This cover encloses a breaker's mechanism, 360 x 284 mm and 211 deep, outdoors and gas-tight, against vacuum and 1 bar; 3,000 a year. From the centre of its mounting plane (right, up, forward), twelve M8 studs stand at (0 and ±123, ±168) and (±220, 0 and ±118), round a 7.5 wide gasket with a 412 x 308 window. In front, shaft glands with 22 necks that float 2 sit at (±125, 53), (-35, -64), (42, -64), each with three M5 screws on a 27 radius, and a 16 valve at (-154, -97). The left side has a 60 opening 25 up, 85 forward, with four M6 on a 43 radius; the right a 16 guide 36 down, 99 forward; the top a 16 plug 50 right, 72 forward; the underside a 36 socket 120 left, 165 forward, with four M5 on a 29 radius.

A folded and welded box would have metres of seam to keep tight for decades. One drawn pan has none, and 3,000 a year pay for the tool. DC01 in 3 mm can be drawn in stages and still takes welded fittings.

The pan is 400 x 296 and 219 deep, which leaves 5 in front of the mechanism. That depth is 4.4 times the corner radius of 50, too much for one stroke, so it is drawn in three. The front edge has a radius of 20.

The flange is 32 wide. Its root radius of 6 ends where the gasket begins, and the stud holes lie outside the gasket, so no hole crosses the seal. The gland holes are 26, to let each gland centre on its shaft. Vacuum puts 400 x 296 x 0.1 = 12 kN on the flat front, more than plain 3 mm sheet should carry: held at its edges it would see 0.42 x 0.1 x (296 / 3)² = 409 MPa, and DC01 yields at 280 or less. So it needs ribs welded inside. Ribs of any use are deeper than the 5 left in front of the mechanism, so they pass beside its closing spring: two 6 x 25 flats on edge, across the whole front, 27 below the centre and 105 above it. They leave strips of 132 at most, which see 0.5 x 0.1 x (132 / 3)² = 97 MPa. The ribs are pieces of their own, asked of their designer in S355: 391 long, with the two corners against the front rounded to 17, to follow the inside of its edge. They are welded in once the pan is drawn, so the model below is the pan alone, and no hole lies in their way.

The part in build123d (millimetres):

```python
"""Cover: the drawn pan. Its two ribs are pieces of their own, welded in behind the front.

From the centre of its mounting plane x runs right, y up and z forward; so DOWN points back here, FRONT down and BACK up.
Places such as HAND_AT and PLUG_AT count from the breaker's own datum, 270 below that centre and 221 behind it.
"""

import math
from build123d import *

ON_BASE = (Align.CENTER, Align.CENTER, Align.MIN)
CUT = Mode.SUBTRACT
DOWN = (0, 0, -1)
LEFT = (-1, 0, 0)
RIGHT = (1, 0, 0)
FRONT = (0, -1, 0)
BACK = (0, 1, 0)
BOTH = (-1, 1)


def polar(radius, angle, at=(0, 0)):
    return at[0] + radius * math.cos(math.radians(angle)), at[1] + radius * math.sin(math.radians(angle))


def heading(a, b):
    return math.degrees(math.atan2(b[1] - a[1], b[0] - a[0]))


def turned(point, angle, at=(0, 0)):
    return polar(math.hypot(*point), heading((0, 0), point) + angle, at)


TANK_Y = 217
GASKET_GAP = 4
COVER_W, COVER_H, COVER_Z, COVER_FACE_Y, COVER_R, COVER_EDGE, COVER_FLANGE = 400, 296, 270, -440, 50, 20, 32
COVER_T, COVER_ROOT, COVER_Y = 3, 6, -TANK_Y - GASKET_GAP
COVER_STUDS = [(x, s * 168) for s in BOTH for x in (-123, 0, 123)] + [(s * 220, z) for s in BOTH for z in (-118, 0, 118)]
COVER_DEPTH, COVER_RIM = COVER_Y - COVER_FACE_Y, (COVER_W + 2 * COVER_FLANGE, COVER_H + 2 * COVER_FLANGE, COVER_R + COVER_FLANGE)
HAND_AT, OUTPUT_AT, FLAG_AT, CONTROL_AT = (-125, 323), (125, 323), (-35, 206), (42, 206)
GLAND_STUDS = [polar(27, a) for a in (90, 210, 330)]
GLAND_HOLE = 26
VALVE_AT = (-154, 173)
PLUG_AT = (50, -293)
SOCKET_AT = (-120, -386)
SOCKET_HOLE = 36.5
SOCKET_STUDS = [polar(29, a) for a in range(45, 360, 90)]
PORT_HOLE = 16
SIDE_BOX_Y = (-394, -242)
SIDE_BOX_Z = (173, 361)
BOARD_AT = (-12, 122)
BOARD_HOLE = 60
BOARD_STUDS = [polar(43, a) for a in range(45, 360, 90)]
LATCH_AT = (100, 281)
LATCH_HEEL = (7, (0, -47))
LOCK_BOLT_Y = -320
LOCK_BOLT_AT = turned((LATCH_HEEL[0], LATCH_HEEL[1][1]), 0, LATCH_AT)
CLEARANCE = {4: 4.5, 5: 5.5, 6: 6.6, 8: 9, 10: 11, 16: 18}  # holes for screws, ISO 273 medium, save that M16 has 17.5 there
WELD_SCREW_HOLE = {5: 5.1, 6: 6.1}


def drill(d, depth, way, *mouths):
    for mouth in mouths:
        with Locations(Plane(mouth, z_dir=way)):
            Cylinder(d / 2, depth, align=ON_BASE, mode=CUT)


def on_cover(at):
    return at[0], at[1] - COVER_Z


def cover_form(less):
    """The cover as a solid, less so much all over."""
    with BuildPart(mode=Mode.PRIVATE) as pan:
        with BuildSketch(Plane.XY.offset(-less)):
            RectangleRounded(*COVER_RIM)
        extrude(amount=COVER_T)
        with BuildSketch(Plane.XY.offset(-less)):
            RectangleRounded(COVER_W - 2 * less, COVER_H - 2 * less, COVER_R - less)
        extrude(amount=COVER_DEPTH)
        fillet(pan.faces().filter_by(Plane.XY).sort_by(Axis.Z)[1].inner_wires()[0].edges(), COVER_ROOT + less)
        fillet(pan.edges().group_by(Axis.Z)[-1], COVER_EDGE - less)
    return pan.part


def cover_holes():
    """Diameter, mouth on the outside, way in."""
    glands = [on_cover(at) for at in (HAND_AT, OUTPUT_AT, FLAG_AT, CONTROL_AT)]
    in_face = [(GLAND_HOLE, at) for at in glands] + [(WELD_SCREW_HOLE[5], turned(stud, 0, at)) for at in glands for stud in GLAND_STUDS] + [(PORT_HOLE, on_cover(VALVE_AT))]
    board = (SIDE_BOX_Z[0] + BOARD_AT[1] - COVER_Z, COVER_Y - sum(SIDE_BOX_Y) / 2 + BOARD_AT[0])
    in_side = [(BOARD_HOLE, board)] + [(WELD_SCREW_HOLE[6], turned(stud, 0, board)) for stud in BOARD_STUDS]
    socket = (SOCKET_AT[0], COVER_Y - SOCKET_AT[1])
    in_floor = [(SOCKET_HOLE, socket)] + [(WELD_SCREW_HOLE[5], turned(stud, 0, socket)) for stud in SOCKET_STUDS]
    return [*[(CLEARANCE[8], (*at, COVER_T), DOWN) for at in COVER_STUDS], *[(d, (*at, COVER_DEPTH), DOWN) for d, at in in_face], *[(d, (-COVER_W / 2, *at), RIGHT) for d, at in in_side],
            (PORT_HOLE, (COVER_W / 2, LOCK_BOLT_AT[1] - COVER_Z, COVER_Y - LOCK_BOLT_Y), LEFT),
            (PORT_HOLE, (PLUG_AT[0], COVER_H / 2, COVER_Y - PLUG_AT[1]), FRONT), *[(d, (x, -COVER_H / 2, z), BACK) for d, (x, z) in in_floor]]


with BuildPart() as cover:
    add(cover_form(0))
    add(cover_form(COVER_T), mode=CUT)
    for d, mouth, way in cover_holes():
        drill(d, COVER_T, way, mouth)

result = cover.part
```
